An eccentric under a floor robot's water tank shakes a mop plate from side to side. This piece sits on the eccentric's ball bearing and slides in a slot of the plate, so that only the sideways part of the motion passes on.

Datum: underside of the bearing, z up.

- Bearing: 12 mm outside, 3.5 wide. The eccentric's 8 mm hub passes through it up to z 4.7.
- Slot in the ABS plate: 15.15 wide and 17.6 long, upright walls from z −2.1 to 3.0. The plate floats up to 1.5 lower and 2 higher.
- Roof at z 5.4.
- Orbit radius 1 mm at 30 Hz.
- Side force up to 6 N.
- Splashed with water and cleaner, no grease.
- 60,000 a year.

The piece rubs against ABS thirty times a second, wet and without grease. Acetal slides well, hardly swells in water and moulds accurately, so it suits.

Outside it is 15 mm square with upright sides like the slot's, which leaves 0.15 of play. More play would rattle at 30 Hz. Corners of radius 3 keep it from digging in, and the flat sides between them are 9 mm long.

The bearing presses into an 11.95 bore. A 1 mm lip above it, open to 10.8, stops the outer ring and stays clear of the eccentric's hub. Between bore and flat 1.5 mm of wall remains. The total height of 4.5 fits below the roof.

The weak point is the plate's lowest position. The slot's walls then end at z 1.5, and after the 0.3 chamfer only 1.2 mm of the side still bears: 6 N / (9 × 1.2) = 0.6 MPa. Acetal carries that, but wear there should be tested.

The model, in FreeCAD:

```python
"""Cam shoe."""

import FreeCAD as App
import Part
from FreeCAD import Vector

GRIP = 0.05
CAM_BEARING = (8, 12, 3.5)
SHOE = 15

bore, outside, wide = CAM_BEARING
height = wide + 1

shoe = Part.makeBox(SHOE, SHOE, height, Vector(-SHOE / 2, -SHOE / 2, 0))
upright_edges = [e for e in shoe.Edges if abs(e.CenterOfMass.z - height / 2) < 0.01]
shoe = shoe.makeFillet(3, upright_edges)

bottom_edges = [e for e in shoe.Edges if abs(e.CenterOfMass.z) < 0.01]
shoe = shoe.makeChamfer(0.3, bottom_edges)

shoe = shoe.cut(Part.makeCylinder((outside - GRIP) / 2, wide))
shoe = shoe.cut(Part.makeCylinder((outside - 1.2) / 2, height))

result = shoe
Part.show(result)
```
